When our drone is folded, it stands on the tips of its arms. This part joins an arm's tip to the foot, a 22 mm round aluminium tube that lies across the arm.

Take the end of the arm tube as datum. The tube is carbon, 25 mm outside, with a 3.4 mm cross hole 18 mm back from its end. The foot's axis lies 56 mm beyond the end, square to the arm and parallel to the cross hole.

A full machine weighs 24.4 kg. If it rocks onto two feet, each one takes 120 N along the arm. A damaged foot must come off with hand tools. It stands on wet floors and flies with the arm, so keep it light. Yearly need: 900.

A tube over a tube is a light way to carry on the arm's line. The stem is 28 mm 6061 tube with a 1.4 mm wall, whose 25.2 mm bore slips over the arm. It overlaps the arm by 40 mm, so a sideways knock is taken along that length and not by the screw alone.

One M3 screw goes through the cross hole and lets the foot come off. With 120 N on two walls of 1.4 x 3 mm, the bearing stress is 14 MPa.

The outer end is coped to the foot's 22 mm round, up to its middle. The stem is wider than the foot, so its walls reach down on both sides. That holds the foot square for welding and gives the weld a long edge.

The stem is sawn to 96 mm, drilled and coped, which needs no special tool, and is powder-coated after welding. The bore is plugged for this, since a coat of up to 0.1 mm would use up its 0.1 mm of play a side. It is greased before it goes on the arm, as bare aluminium corrodes against wet carbon.

The part in FreeCAD (millimetres):

```python
"""Foot stem.

x = 0 is the stem's inner end, 40 mm back from the end of the arm tube, and x runs toward the foot.
The cross hole and the foot lie along z. The sizes ending in _AT are counted along the arm from its pivot, where the tube ends at 834.
"""

import FreeCAD as App
import Part
from FreeCAD import Vector

STEM_AT, FOOT_SCREW_AT, FOOT_AT = 794, 816, 890
STEM_D = 28
STEM_WALL = 1.4
BAR_D = 22
CLEAR = {3: 3.4, 4: 4.5, 5: 5.5}

length = FOOT_AT - STEM_AT
stem = Part.makeCylinder(STEM_D / 2, length)
stem = stem.cut(Part.makeCylinder(STEM_D / 2 - STEM_WALL, length))
# z turns to x, and x to y
stem = stem.rotated(Vector(0, 0, 0), Vector(1, 1, 1), 120)

stem = stem.cut(Part.makeCylinder(BAR_D / 2, 2 * STEM_D, Vector(length, 0, -STEM_D)))
stem = stem.cut(Part.makeCylinder(CLEAR[3] / 2, 2 * STEM_D, Vector(FOOT_SCREW_AT - STEM_AT, 0, -STEM_D)))

result = stem
Part.show(result)
```
